- Job: draws a vise's moving jaw shut and pushes it open, turned by a sliding handle.
- Datum: the thrust face, which presses on a hardened washer (37 mm outside, 21 mm bore). Distances run toward the tip.
- Jaw: shank bore 20.5 mm; the head turns partly inside a 39 mm bore.
- Retainer: a fixed 6 mm plate from 13 to 19 mm, with a 16.6 mm wide fork around the shank.
- Nut: Tr 20 x 4 thread, 40 mm long, at 74 to 114 mm when shut and 208 to 248 mm at full opening.
- The tip must take an M8 x 20 screw, which holds a stop washer 4 mm thick.
- Handle: 13 mm rod, crossing 25 mm in front of the thrust face.
- Loads: 60 N m at the handle, 17.9 kN of pull. Greased; friction about 0.12.
- Quantity: 4,000 a year.

Pull and torque meet in the shank. At its thinnest, the 15.4 mm relief behind the thread, 17.9 kN gives 96 MPa. The thread's share of the torque, about 32 N m, adds 44 MPa of shear. Together that is about 123 MPa, well within C45 steel.

The head is 38 mm across, so it is upset on the bar; turning it from solid would waste most of the stock. Shank and thread are then turned.

The thread runs over 176 mm, from the tip to 72 mm, and so covers the nut at both ends of travel. A 16 mm groove, 7.6 mm long, takes the retainer with 0.8 mm of play each side, so the plate doesn't rub while clamping.

The thrust face is a raised land only 32 mm across. That keeps the friction radius small and leaves more torque for the thread.

The tapped M8 hole in the tip has a coned mouth, which serves as the centre hole for turning.

The part in CadQuery (millimetres):

```python
"""Lead screw, along z. The thrust face is z = 0 and the head lies toward +z, so the brief's distances toward the tip are negative here."""

from math import radians, tan
import cadquery as cq

SOCKET_X = 80
THRUST_X = 90
THREAD_D = 20
LEAD = 4
ROOT_D = 15.5
THREAD_ROOT_W = 1.45
FLANK_ANGLE = 15
SHANK_L, THREAD_L, RELIEF_L, RELIEF_D, TIP_CHAMFER = 248, 176, 8, 15.4, 2.5
HEAD_D, HEAD_L, HEAD_CHAMFER, HANDLE_AT, HANDLE_HOLE = 38, 44, 3, 25, 13.5
LAND_D, LAND_L = 32, 1  # the thrust face
NECK_D, NECK_PLAY = 16, 0.8  # the retainer's groove, and its play on each side
WASHER_T = 3
KEEP_T = 6
M8_TAP, TIP_SINK = (6.8, 8, 19, 23), 9  # its mouth is the centre hole
NECK_AT, NECK_L = SOCKET_X + NECK_PLAY - THRUST_X - WASHER_T, KEEP_T + 2 * NECK_PLAY


def turned(points):
    """A solid of revolution about z, from (radius, z) points."""
    return cq.Workplane("XZ").polyline(points).close().revolve(360, (0, 0, 0), (0, 1, 0))


def tapped(drill, thread, thread_deep, deep):
    """A blind tapped hole that runs up z from its mouth."""
    return turned([(0, 0), (thread / 2, 0), (thread / 2, thread_deep), (drill / 2, thread_deep), (drill / 2, deep), (0, deep + 0.3 * drill)])


def thread_turn(root_d, way):
    """One turn of the trapezoidal groove, which opens outward (way 1) or inward (way -1) from its root."""
    deep = (THREAD_D - ROOT_D) / 2 + 0.3
    root, mouth = THREAD_ROOT_W / 2, THREAD_ROOT_W / 2 + deep * tan(radians(FLANK_ANGLE))
    path = cq.Workplane(obj=cq.Wire.makeHelix(LEAD, LEAD, root_d / 2))
    return (
        cq.Workplane("XZ")
        .polyline([(root_d / 2, -root), (root_d / 2 + way * deep, -mouth), (root_d / 2 + way * deep, mouth), (root_d / 2, root)])
        .close()
        .sweep(path, isFrenet=True)
    )


tip, relief = -SHANK_L, THREAD_L - SHANK_L
screw = turned([(0, tip), (THREAD_D / 2 - TIP_CHAMFER, tip), (THREAD_D / 2, tip + TIP_CHAMFER), (THREAD_D / 2, relief), (RELIEF_D / 2, relief),
                (RELIEF_D / 2, relief + RELIEF_L), (THREAD_D / 2, relief + RELIEF_L), (THREAD_D / 2, NECK_AT - NECK_L), (NECK_D / 2, NECK_AT - NECK_L),
                (NECK_D / 2, NECK_AT), (THREAD_D / 2, NECK_AT), (THREAD_D / 2, 0), (LAND_D / 2, 0), (LAND_D / 2, LAND_L), (HEAD_D / 2, LAND_L),
                (HEAD_D / 2, HEAD_L - HEAD_CHAMFER), (HEAD_D / 2 - HEAD_CHAMFER, HEAD_L), (0, HEAD_L)])

tip_sink = turned([(0, 0), (TIP_SINK / 2, 0), (0, TIP_SINK / 2 / tan(radians(30)))])
screw = screw.cut(tapped(*M8_TAP).translate((0, 0, tip))).cut(tip_sink.translate((0, 0, tip)))

handle_hole = cq.Workplane("XZ", origin=(0, 0, HANDLE_AT)).circle(HANDLE_HOLE / 2).extrude(HEAD_D, both=True)
screw = screw.cut(handle_hole)

turn = thread_turn(ROOT_D, 1).val()
thread = cq.Workplane("XY").newObject(
    [turn.moved(cq.Location((0, 0, tip + k * LEAD))) for k in range(-1, THREAD_L // LEAD + 1)]
)
result = screw.cut(thread)
```
